- Sits inside a drone's arm tube near the motor and holds the wires, so that vibration and pulls don't reach their solder joints.
- Tube bore: 22.9 mm, smooth.
- Wires through the middle: two silicone-covered power wires of about 3.5 mm, and two signal wires of up to 1.3 mm.
- It is pushed in from the tube's end by hand, and must stay put without glue.
- The power wires run warm: 22.5 A at most, 8.5 A in steady flight.
- Yearly need: 8,000.

Two squeezes do most of the job: the ring against the tube, and the ring against the power wires. The signal wires need a cable tie as well. Silicone suits both, since it stays soft beside warm wires. A flat ring can be cut from sheet on a steel-rule die, so it needs no mould.

The outside is 23.6 mm, 0.7 mm more than the tube's bore, so the ring grips by its own pressure and still goes in by hand. The hole is 7 mm. Two 3.5 mm wires just fill it side by side, and the gaps left above and below them would each take a 2.3 mm circle, enough for one signal wire. The tube's squeeze closes the hole further onto the power wires.

The ring alone doesn't hold the signal wires: one of 1.3 mm has 1 mm of play in its gap, and the squeeze closes the hole by only some tenths of a millimetre a side. So a 2.5 mm wide cable tie binds all four wires together, close against the ring's motor side. In the grooves between the power wires the signal wires stand about 0.5 mm proud, so the tie presses on them and the gripped power wires hold them. Nobody can reach the tie inside the tube, so it is pulled snug first; then the wires are drawn in from the motor's end until the tie meets the ring.

At 4 mm thick the ring can be cut from sheet, and has enough edge on the tube to resist tipping.

The model of the ring, in build123d:

```python
"""Arm grommet."""

from build123d import *

GROMMET_D = 23.6
GROMMET_BORE = 7  # grips the two power wires; a cable tie on the motor side binds the signal wires to them
GROMMET_T = 4


def outline(points, radius=0):
    """A polygon that faces up, with its corners rounded."""
    face = Face(Wire.make_polygon(points))
    face = face if face.normal_at().Z > 0 else Face(Wire.make_polygon(points[::-1]))
    return face.fillet_2d(radius, face.vertices()) if radius else face


def turned(profile, mode=Mode.ADD):
    """Revolves a list of (radius, z) about z."""
    revolve(Plane.XZ * outline(profile), Axis.Z, mode=mode)


outside = GROMMET_D
inside = GROMMET_BORE
height = GROMMET_T

with BuildPart() as part:
    turned([(inside / 2, 0), (outside / 2, 0), (outside / 2, height), (inside / 2, height)])

result = part.part
```
